A fan's rotor hangs on a thin shaft; this part joins the two. Datum: the inner face of the rotor cup's floor, positive outward.

- Cup floor: steel, 1.5 mm thick, with a 7 mm hole.
- Shaft: hardened, 3.99 mm h6, its end at +1.5 mm. It must stand square to the cup and be located endwise by this part.
- Spring: 5.5 mm outside, 4.5 mm inside, pushes with 5 N on this part at -4 mm.
- Room: radius 4.9 mm inside the cup and 4.8 mm outside it, where a plastic hub leaves 1.4 mm above the floor.
- Load: 250 N pulls cup and shaft apart in a drop. No glue, since the joint gets hot.
- 200,000 a year.

Without glue, the shaft is held by a press fit and the cup by a peened-over spigot. Brass C260 bears that cold work. Bore, spigot and shoulder are turned in one chucking, so the shaft stands square to the cup.

The body is 9 mm across and 4 mm high, which puts its end face where the spring needs it. The bore is 3.96 mm H7, so the shaft is 0.010 to 0.030 mm tight over about 5 mm. At the loosest, some 120 MPa on 62 mm² with friction of 0.12 holds about 900 N. At the tightest the brass yields round the bore, which this ductile grade accepts.

The bore ends in a step at +1.5 mm that stops the shaft. A 2.5 mm hole goes on through and lets the trapped air out.

The spigot fills the cup's hole, and its head spreads to 8.2 x 0.5 mm. In shear it has 11 mm²: 250/11 = 23 MPa.

The model, in CadQuery:

```python
"""Rotor bush. From the face that bears on the yoke. The shaft is pressed home on the bore's step; then peening spreads the spigot over the yoke's floor."""

import cadquery as cq

YOKE_T = 1.5
BUSH_D, BUSH_H, BUSH_BORE, BUSH_VENT, SPIGOT_D, SPIGOT_PLAY, HEAD_D, HEAD_H = 9, 4, 3.96, 2.5, 7, 0.04, 8.2, 0.5
CHAMFER = 0.3
staked = True

bush = cq.Workplane("XY", origin=(0, 0, -BUSH_H)).circle(BUSH_D / 2).extrude(BUSH_H)
if staked:
    bush = (
        bush.faces(">Z").workplane().circle(SPIGOT_D / 2).extrude(YOKE_T)
        .faces(">Z").workplane().circle(HEAD_D / 2).extrude(HEAD_H)
    )
else:
    turned_d, section = SPIGOT_D - SPIGOT_PLAY, lambda d: d ** 2 - BUSH_VENT ** 2
    bush = (
        bush.faces(">Z").workplane().circle(turned_d / 2)
        .extrude((YOKE_T * section(SPIGOT_D) + HEAD_H * section(HEAD_D)) / section(turned_d))
    )

bush = (
    bush.faces(">Z").workplane().hole(BUSH_VENT)
    .faces("<Z").workplane().hole(BUSH_BORE, BUSH_H + YOKE_T)
    .faces("<Z").edges(cq.selectors.RadiusNthSelector(0)).chamfer(CHAMFER / 2)
)

result = bush
```
